Where a wound coil passes through the steel window of a transformer core, its side and both ends need cover against scuffing and against the earthed steel. From the coil's centre, the flat side lies at 41.2 mm and is 67.4 mm long. Beyond that the corners turn with a 19.4 mm radius towards short faces 55.6 mm out. The coil is 65 mm tall in a window 66.6 mm high, and the steel must close without pressing on it.

The steel is 68 mm deep, with the centre leg's side at 22.2 mm and the outer leg's at 44.4 mm. Up to 0.6 mm of tape goes over the side later, but only 0.4 mm over most of its height. Wire ends leave the coil's ends within 14 mm of the centre plane. The coil is class 130, and is varnished and baked. Each transformer has two such windows, so 10,000 are needed a year.

One flat blank folded twice covers all three faces, but for a sliver at each end of the side. I cut it from 0.3 mm aramid paper on a steel-rule die and fold both flaps over a form, with a 0.4 mm inside radius. Folded, it is 65.6 mm tall and leaves 0.5 mm to the steel at each end.

The web is 67.4 mm long, because it ends where the coil's side stops being flat. That is 0.3 mm short of each face of the steel, and there only the later tape covers the side, for the most part 0.4 mm of it. So the web misses its need, and must be cut 70 mm long to reach 1 mm past each face. The flaps' folds are straight that far, and the coil's side has dropped away by less than 0.05 mm. The flaps are wider. They spread to 107 mm at their free edge, so they cover the coil's ends for up to 19.5 mm past each face of the 68 mm deep core. Their outer corners are rounded to 17 mm to stay inside the coil's own corners.

Each flap stops 22.65 mm from the centre plane. That is 0.45 mm clear of the centre leg, and well clear of the wire ends.

The part in OpenSCAD (millimetres):

```openscad
// Window liner. A channel over the coil's side and both its ends, where it passes through a window.

$fn = 180;
eps = 0.1;

TONGUE = 44.4;
WINDOW_H = 1.5 * TONGUE;
STACK = 68;  // gauged under pressure, to half a sheet
WINDOW_PLAY = 0.5;  // at each end, so that the E and I stacks close on each other
LINER_T = 0.3;
LINER_R = 0.4;
WRAP_H = WINDOW_H - 2 * WINDOW_PLAY;
COIL_H = WRAP_H - 2 * LINER_T;
// a flangeless tube with the EI bobbin's bore: 0.9 over the tongue, 1 over the stack
TUBE_PLAY = 0.45;
WEDGE_GAP = 0.5;
TUBE_R = 0.8;
TUBE_T = 1.2;
BARRIER_T = 0.6;
COVER_T = 0.3;
LAYER_PAPER = 0.13;  // a paper between two layers
WIRE_ENAMEL = 0.08;  // what enamel adds to a wire's diameter
BULGE = 1.05;  // layers don't lie dead flat on the coil's sides
FLAP_ROOT_X = 47;
FLAP_EDGE_X = 53.5;
FLAP_R = 17;
CORNER_X = STACK / 2 + WEDGE_GAP - TUBE_R;
CORNER_Y = TONGUE / 2 + TUBE_PLAY - TUBE_R;

function build(layers, wire) =
    BULGE * (layers * (wire + WIRE_ENAMEL) + (layers - 1) * LAYER_PAPER);

PRIMARY_BUILD = build(layers = 5, wire = 1.29);  // 16 AWG
SECONDARY_BUILD = build(layers = 4, wire = 1.9);
// radius of the coil's face round the tube's corners
COVER_R = TUBE_R + TUBE_T + PRIMARY_BUILD + BARRIER_T + SECONDARY_BUILD + COVER_T;
LINER_WEB_Y = CORNER_Y + COVER_R;  // inside of the web
FLAP_ROOT_Y = LINER_WEB_Y - LINER_R;
FLAP_EDGE_Y = CORNER_Y + TUBE_R;

// Rectangle through the centres of the bends
module bend_centres() {
    translate([0, LINER_R - COIL_H / 2])
        square([FLAP_ROOT_Y, COIL_H - 2 * LINER_R]);
}

// Section of the channel, open towards the tongue
module section() {
    difference() {
        offset(r = LINER_R + LINER_T) bend_centres();
        offset(r = LINER_R) bend_centres();
        translate([-FLAP_EDGE_Y, -WRAP_H])
            square([2 * FLAP_EDGE_Y, 2 * WRAP_H]);
    }
}

// Outline of the flaps and the web; its sides run on past the flaps' edge
module plan() {
    low_x = FLAP_ROOT_X + 3 * (FLAP_EDGE_X - FLAP_ROOT_X);
    low_y = FLAP_ROOT_Y + 3 * (FLAP_EDGE_Y - FLAP_ROOT_Y);

    offset(r = FLAP_R) offset(delta = -FLAP_R)
        polygon([
            [low_x, low_y],
            [FLAP_ROOT_X, FLAP_ROOT_Y],
            [-FLAP_ROOT_X, FLAP_ROOT_Y],
            [-low_x, low_y]
        ]);
    translate([-CORNER_X, 0])
        square([2 * CORNER_X, LINER_WEB_Y + LINER_T + eps]);
}

module liner() {
    intersection() {
        rotate([90, 0, 90])
            linear_extrude(height = 2 * (FLAP_EDGE_X + eps), center = true)
                section();
        linear_extrude(height = WRAP_H + 2 * eps, center = true)
            plan();
    }
}

liner();
```
